Two cable sleeves, each 50 mm thick, leave a robot's turning head one above the other and need their first firm hold there. Please design the piece they are strapped to.

Zero is the first of two M6 threads in the head's flat side; the second is 24 mm further from the sleeves. The sleeves run square to that side. Their axes lie 69 mm sideways from the first thread, 48 and 98 mm above it. Two cable ties, 22 and 40 mm behind the face, go round both sleeves and your part. The cables twist below this point whenever the robot turns, so allow 100 N sideways at the ties. Sparks and dust; the sleeves must not chafe. One per robot, 300 a year.

The hold has to be behind the face and the screws are on it, so one strip of sheet with a single 90° fold does the job. I use 3 mm DC01, laser-cut, bent and powder-coated. The tongue lies against the sleeves, 44 mm sideways from the first screw. Tongue and bend are 70 mm high and run 10 mm past the sleeves' axes, above and below. If the tongue ended at the axes, 50 mm high, each round sleeve would touch it only along its cut edge, and chafe there; 10 mm further out, the edges stand 2 mm clear of the sleeves. It reaches 51 mm behind the face, past the second tie.

With 100 N at that tie the lever to the middle of the flat part is 41.5 mm: 4,150 N mm on a 70 × 3 section gives 40 MPa, well within mild steel. Outer corners are rounded to 5 mm and the edges tumbled before coating, because sleeves and ties rub on them.

The model, in build123d:

```python
"""Sleeve guard.

x runs toward the sleeves, y up and z out of the head's face, which is at z 0. The first screw, the brief's zero, is at x -100, y 456.
"""

from math import radians
from build123d import *

O = (0, 0)
CLEAR = {3: 3.4, 4: 4.5, 5: 5.5, 6: 6.6, 8: 9, 10: 11, 12: 13.5, 16: 17.5, 20: 22}  # ISO 273


def grid(us, vs):
    return tuple((u, v) for u in us for v in vs)


SHEET_T = 3
TRUNK_X = 31
TRUNK_Z = (504, 554)
SLEEVE_SCREWS = grid((100, 124), (456,))
HARNESS_D = 50
WAYS = {"+X": (1, 0, 0), "-X": (-1, 0, 0), "+Y": (0, 1, 0), "-Y": (0, -1, 0), "+Z": (0, 0, 1), "-Z": (0, 0, -1)}
CUT = Mode.SUBTRACT


def point(way, level, at=O):
    return Vector({"X": (level, *at), "Y": (at[0], level, at[1]), "Z": (*at, level)}[way[1]])


def plane(way, level=0, at=O):
    return Plane(point(way, level, at), (0, 1, 0) if way[1] == "X" else (1, 0, 0), WAYS[way])


def outline(*corners):
    """A polygon; a third number rounds that corner."""
    with BuildSketch() as sketch:
        with BuildLine():
            Polyline([c[:2] for c in corners], close=True)
        make_face()
        for u, v, r in (c for c in corners if len(c) > 2):
            fillet(sketch.vertices().sort_by_distance((u, v, 0))[0], r)
    return sketch.face()


def pad(size, at=O):
    """A circle, a slot or a rectangle with round corners."""
    w, h, r = (*size, 0)[:3] if isinstance(size, tuple) else (size, size, size / 2)
    with BuildSketch() as sketch:
        with Locations(at):
            if w == h == 2 * r:
                Circle(r)
            elif min(w, h) == 2 * r:
                SlotOverall(max(w, h), 2 * r, rotation=90 * (h > w))
            elif r:
                RectangleRounded(w, h, r)
            else:
                Rectangle(w, h)
    return sketch.face()


def prism(way, start, end, sketch, draft=0):
    """A sketch drawn out along the way, from one level to another."""
    sketch = sketch.mirror(Plane.XZ) if way in ("-X", "+Y", "-Z") else sketch
    sketch = sketch if sketch.normal_at().Z > 0 else -sketch
    with BuildPart() as part:
        extrude(sketch, abs(end - start), taper=draft)
        if draft and part.solid().center().Z < 0:
            mirror(about=Plane.XY, mode=Mode.REPLACE)
    return plane(way, start) * part.solid()


def bend_length(t, angle=90, r=0):
    """Flat length of a bend whose inside radius is r, or else the thickness."""
    return radians(abs(angle)) * (r + 0.43 * t if r else 1.38 * t)


def pierced(sketch, *holes):
    """A flat with holes, each (size, places)."""
    with BuildSketch() as flat:
        add(sketch)
        for size, places in holes:
            with Locations(*places):
                add(pad(size), mode=CUT)
    return flat.face()


def bend_axis(t, u, angle, r):
    return Vector(u, 0, t + (r or t) if angle > 0 else -(r or t))


def last_leg(t, *bends, r=0):
    """Where the flat lies beyond these bends."""
    place = Location()
    for u, angle in bends:
        hinge = bend_axis(t, u, angle, r)
        place = place * Pos(hinge) * Rot(0, -angle, 0) * Pos(-hinge) * Pos(-bend_length(t, angle, r), 0, 0)
    return place


def folded(flat, t, *bends, r=0):
    """A flat bent along lines of constant u; each bend is (u where it starts, degrees upward)."""
    strip = lambda a, b: (flat & pad((b - a, 2000), ((a + b) / 2, 0))).faces()
    start, solids = -1000, []
    for k, (u, angle) in enumerate((*bends, (1000, 0))):
        place = last_leg(t, *bends[:k], r=r)
        solids += [place * prism("+Z", 0, t, leg) for leg in strip(start, u)]
        start = u + bend_length(t, angle, r)
        for box in (zone.bounding_box() for zone in strip(u, start)) if angle else ():
            section = plane("+X", u) * pad((box.size.Y, t), (box.center().Y, t / 2))
            solids.append(place * Solid.revolve(section, abs(angle), Axis(bend_axis(t, u, angle, r), (0, -angle, 0))))
    return solids


SLEEVE_BEND = (-TRUNK_X - HARNESS_D / 2 - 2 * SHEET_T, -90)  # its tongue reaches in behind the head's face
TONGUE_PAST = 10  # beyond the sleeves' axes, so that the cut edges stand clear of the sleeves


def sleeve_guard_flat():
    low, high = TRUNK_Z[0] - TONGUE_PAST, TRUNK_Z[1] + TONGUE_PAST
    tip = SLEEVE_BEND[0] + bend_length(SHEET_T) + 48
    shape = outline((-88, 444, 5), (-136, 444, 5), (-136, high, 5), (tip, high, 5), (tip, low, 5), (-88, low, 5))
    return pierced(shape, (CLEAR[6], [(-x, z) for x, z in SLEEVE_SCREWS]))


with BuildPart() as part:
    add(folded(sleeve_guard_flat(), SHEET_T, SLEEVE_BEND))

result = part.part
```
